- Upper floor of a service robot's drive base. It ties frame posts and wheel pivots together, carries the body's column and roofs a scanner slot in front.
- Datum: its underside on the centreline; x left, y back, z up (mm).
- Below it: four 20 mm posts, M8, at (±112, -40) and (±112, 90); two pivot blocks, M5, at (115.25, -160), (125.25, -140), (-115.25, -140), (-125.25, -160).
- M4 screws: slot floor at (±90, -177), (±160, -177); motor driver on top at (±70, -197), (±70, -127).
- Rear cover: one M4 screw each at x ±70, z 27. Its inside is there at y about 208 and leans 8 degrees forward.
- Grommets: 50 mm hole at (0, 23), 32 mm at (±98, -108).
- Front cover's inside: from about (±233, -146) round a nose at y -291.
- Tyres: 175 mm, x 177 to 223 on both sides, axle at y -75, z -89.5, rising 6 mm.
- Load: 52 N m from the column, for a push of 55 N at the shoulder, 0.94 m above the plate.
- 300 a year, indoors.

The plate joins many parts at fixed points, and three of them screw into it. I take 5 mm aluminium 5052, laser-cut. Seven turns of M4 thread fit in that thickness, so driver, slot floor and rear cover need no nuts.

The column's 52 N m, over posts 130 mm apart, is 400 N for each pair. The M8 screws pass it straight to the posts, with the plate clamped between.

In front the edge follows the cover at a gap of 1.2 mm and closes the slot's roof. Further back the plate narrows to 168 mm each side. A tyre can rise 4 mm above the plate's underside, so the plate has to stay beside it, 9 mm away.

The rear cover's two screw points are ears of the same sheet, 30 mm wide, bent up to lean 8 degrees with the cover. Their inner bend radius is 7.5 mm, one and a half times the thickness.

CAD program (CadQuery, mm):

```python
"""Deck plate."""

import math
import cadquery as cq

SIDES = (1, -1)  # the robot's left and right
FORMED_WALL = 3
BASE_ROWS = [
    (25, 274, -307, 226, 60, 4.7, 3.3, 0.11, -0.08),
    (110, 269.5, -302.5, 221.5, 60, 4.7, 3.3, 0.11, -0.08),
    (165, 264, -297, 217, 58, 4.5, 3.3, 0.11, -0.08),
    (255, 243, -271, 204, 50, 3.7, 3.3, 0.10, -0.07),
    (320, 221, -242, 186, 35, 3.2, 3.3, 0.08, -0.05),
    (354, 205, -225, 160, 18, 3, 3.4, 0.06, 0),
    (373, 187, -213, 127, 0, 3, 3.5, 0.05, 0.05),
    (381, 178, -208, 111, -6, 3, 3.5, 0.05, 0.06),
]
SLOT_BACK_Y = -190
CLEAR = {3: 3.4, 4: 4.5, 5: 5.5, 8: 9, 10: 11}  # clearance holes
DECK_Z = 177
DECK_T = 5
DECK_HALF = 168
DECK_BACK_Y = 108
DECK_TOP = DECK_Z + DECK_T
FOOT_POSTS = [(side * 112, y) for y in (-40, 90) for side in SIDES]
BOGIE_X = 150
BOGIE_W = 30
PIVOT_Y = -150
BUSH_FLANGE = 2
END_PLAY = 0.5
BLOCK = (25, 35)
BLOCK_SCREWS = [(-5, -10), (5, 10)]
BLOCK_X = BOGIE_X - BUSH_FLANGE - (BOGIE_W + END_PLAY + BLOCK[0]) / 2
FLOOR_SCREWS = [(x, SLOT_BACK_Y + 13) for x in (-160, -90, 90, 160)]
DRIVER_Y, DRIVER_HOLES = -162, [(x, y) for x in (-70, 70) for y in (-35, 35)]
DECK_WAYS = [(0, 23, 50), (98, -108, 32), (-98, -108, 32)]  # cable holes: x, y, diameter
EAR_X = 70
EAR_W = 30
EAR_SCREW_Z = 27
EAR_LEAN = 8


def running(steps):
    """The distance covered at the start and after each step."""
    run = [0]
    for step in steps:
        run.append(run[-1] + step)
    return run


def passed(run, distance):
    """How many of the points of a run lie within that distance."""
    return sum(r <= distance for r in run)


def row_at(rows, s):
    """The row at s (0 to 1), on curves that pass through the given rows and never overshoot them."""
    steps = [math.hypot(b[0] - a[0], max(abs(v - u) for u, v in zip(a[1:4], b[1:4]))) for a, b in zip(rows, rows[1:])]
    rates = [[(v - u) / h for u, v in zip(a, b)] for a, b, h in zip(rows, rows[1:], steps)]
    slopes = [rates[0], *([2 * p * q / (p + q) if p * q > 0 else 0 for p, q in zip(a, b)] for a, b in zip(rates, rates[1:])), rates[-1]]
    run = running(steps)
    k = min(passed(run, s * run[-1]), len(steps)) - 1
    t, h = (s * run[-1] - run[k]) / steps[k], steps[k]
    return [(1 + 2 * t) * (1 - t) ** 2 * a + t * (1 - t) ** 2 * h * p + t * t * (3 - 2 * t) * b + t * t * (t - 1) * h * q
            for a, b, p, q in zip(rows[k], rows[k + 1], slopes[k], slopes[k + 1])]


def station(rows, level):
    """The s at which the rows reach that level."""
    low, high = 0, 1
    for _ in range(30):
        middle = (low + high) / 2
        low, high = (middle, high) if row_at(rows, middle)[0] < level else (low, middle)
    return high


def arch(half, depth, n, lean, count):
    """Evenly spaced points (across, out) on half an outline, counter-clockwise. The flanks lean in by lean."""
    fine = []
    for k in range(241):
        c, s = math.cos(k * math.pi / 240), math.sin(k * math.pi / 240)
        r = (abs(c) ** n + abs(s) ** n) ** (-1 / n)
        fine.append((math.copysign(r, depth) * c * (half - lean * abs(depth) * r * s), r * s * depth))
    run = running(math.dist(a, b) for a, b in zip(fine, fine[1:]))
    spots = [(min(passed(run, s := run[-1] * k / count), 240), s) for k in range(count + 1)]
    return [tuple(a + (b - a) * (s - run[i - 1]) / (run[i] - run[i - 1]) for a, b in zip(fine[i - 1], fine[i])) for i, s in spots]


def base_outline(row):
    z, half, front, back, mid, n_front, n_back, lean_front, lean_back = row
    bow, stern = arch(half, front - mid, n_front, lean_front, 26), arch(half, back - mid, n_back, lean_back, 20)
    return [cq.Vector(x, mid + y, z) for x, y in bow[:-1] + stern[:-1]]


def ring(s, grow=0):
    """The points of a section of the base, moved within its plane so that the surface grows by that much."""
    here, further = base_outline(row_at(BASE_ROWS, s)), base_outline(row_at(BASE_ROWS, s + 1e-4))
    points = []
    for i, point in enumerate(here):
        along = here[(i + 1) % len(here)] - here[i - 1]
        normal = along.cross(further[i] - point).normalized()
        way = cq.Vector(normal.x, normal.y, 0)
        points.append(point + way * (grow / way.dot(way)))
    return points


def base_skin(grow=0, count=34):
    """A smooth solid of the whole base, grown by that much."""
    first, last = (station(BASE_ROWS, level) for level in (BASE_ROWS[0][0], BASE_ROWS[-1][0]))
    sections = []
    for k in range(count):
        points = ring(first + (last - first) * k / (count - 1), grow)
        curve = cq.Edge.makeSpline(points, periodic=True, parameters=list(range(len(points) + 1)))
        sections.append(cq.Wire.assembleEdges([curve]))
    return cq.Solid.makeLoft(sections)


def hit(solid, start, way):
    """Where a line from start, inside the solid, meets its wall."""
    inside = cq.Edge.makeLine(start, start + way * 500).intersect(solid)
    return max((v.Center() for v in inside.Vertices()), key=lambda p: (p - start).Length)


def shifted(points, x=0, y=0):
    return [(a + x, b + y) for a, b in points]


def flange_face(screw_z, lean):
    """The outer face of a stay's flange, about its screw."""
    return cq.Plane((0, 0, screw_z), (-1, 0, 0), (0, math.cos(math.radians(lean)), math.sin(math.radians(lean))))


def against_back(room, x, z, screw_z, lean, width):
    """Where a stay whose foot is at z stands, with its flange against the back wall of the room."""
    point = hit(room, cq.Vector(x, 0, z + screw_z), cq.Vector(0, 1, 0))
    spot = cq.Vertex.makeVertex(*point.toTuple())
    normal = min(room.Faces(), key=lambda f: f.distance(spot)).normalAt(point)
    place = cq.Location((point.x, point.y, z), (0, 0, -math.degrees(math.atan2(normal.x, normal.y))))
    face = cq.Plane(place * cq.Location(flange_face(screw_z, lean)))
    corners = [(way * width / 2, up) for way in SIDES for up in (6 - screw_z, 10)]
    # the flange all but touches the wall at the first of its corners
    gap = min(face.toLocalCoords(hit(room, face.toWorldCoords((*at, -10)), face.zDir)).z for at in corners) - 0.03
    return place * cq.Location((0, gap / math.cos(math.radians(lean)), 0))


def deck_ears():
    room = base_skin(-FORMED_WALL)
    return [against_back(room, side * EAR_X, DECK_Z, EAR_SCREW_Z, EAR_LEAN, EAR_W) for side in SIDES]


def inside_base(z, gap):
    """Points round the inside of the base at that height, from the robot's right round the front and back again."""
    return [(p.x, p.y) for p in ring(station(BASE_ROWS, z), -FORMED_WALL - gap)]


def stay(t, width, reach, screw_z, lean, d=4):
    """A strip that lies on z = 0, and is bent up to a leaning flange with a hole."""
    inner = t if t < 5 else 1.5 * t  # bend radius
    face = flange_face(screw_z, lean)
    slope = math.tan(math.radians(lean))
    top_out = face.toWorldCoords((0, 8 + d / 2, 0))
    top_in = face.toWorldCoords((0, 8 + d / 2, -t))
    bend_out = (screw_z * slope, 0)
    bend_in = (top_in.y + (top_in.z - t) * slope, t)
    return (
        cq.Workplane("YZ")
        .polyline([(-reach, 0), bend_out, (top_out.y, top_out.z), (top_in.y, top_in.z), bend_in, (-reach, t)])
        .close()
        .extrude(width / 2, both=True)
        .edges(cq.selectors.NearestToPointSelector((0, *bend_out)))
        .fillet(inner + t)
        .edges(cq.selectors.NearestToPointSelector((0, *bend_in)))
        .fillet(inner)
        .cut(cq.Workplane(face).circle(d / 2).extrude(-(t + 1)))
    )


def on_blocks(spots):
    """Points on both blocks, whose x points outward."""
    return [(side * (BLOCK_X + x), PIVOT_Y + side * y) for side in SIDES for x, y in spots]


def slot_front(z):
    """Points on the plate's front edge, 1.2 inside the cover at height z. Its ends lie behind the slot's back wall."""
    return inside_base(z, 1.2)[5:22]


front = slot_front(DECK_TOP)
outline = cq.Workplane("XY").moveTo(*front[0])
for middle, end in zip(front[1::2], front[2::2]):
    outline = outline.threePointArc(middle, end)

part = (
    outline.lineTo(DECK_HALF, -130)
    .lineTo(DECK_HALF, DECK_BACK_Y)
    .lineTo(-DECK_HALF, DECK_BACK_Y)
    .lineTo(-DECK_HALF, -130)
    .close()
    .extrude(DECK_T)
    .edges("|Z")
    .edges(cq.selectors.BoxSelector((-DECK_HALF - 1, -135, -1), (DECK_HALF + 1, DECK_BACK_Y + 1, DECK_T + 1)))
    .fillet(15)
    .faces(">Z")
    .workplane(origin=(0, 0, 0))
    .pushPoints(FOOT_POSTS)
    .hole(CLEAR[8])
    .pushPoints(on_blocks(BLOCK_SCREWS))
    .hole(CLEAR[5])
    .pushPoints(FLOOR_SCREWS + shifted(DRIVER_HOLES, y=DRIVER_Y))
    .hole(4)
)
for x, y, d in DECK_WAYS:
    part = part.pushPoints([(x, y)]).hole(d)

for place in deck_ears():
    ear = stay(DECK_T, EAR_W, place.toTuple()[0][1] - DECK_BACK_Y + 5, EAR_SCREW_Z, EAR_LEAN)
    part = part.union(cq.Workplane(obj=ear.val().moved(cq.Location((0, 0, -DECK_Z)) * place)))

result = part
```
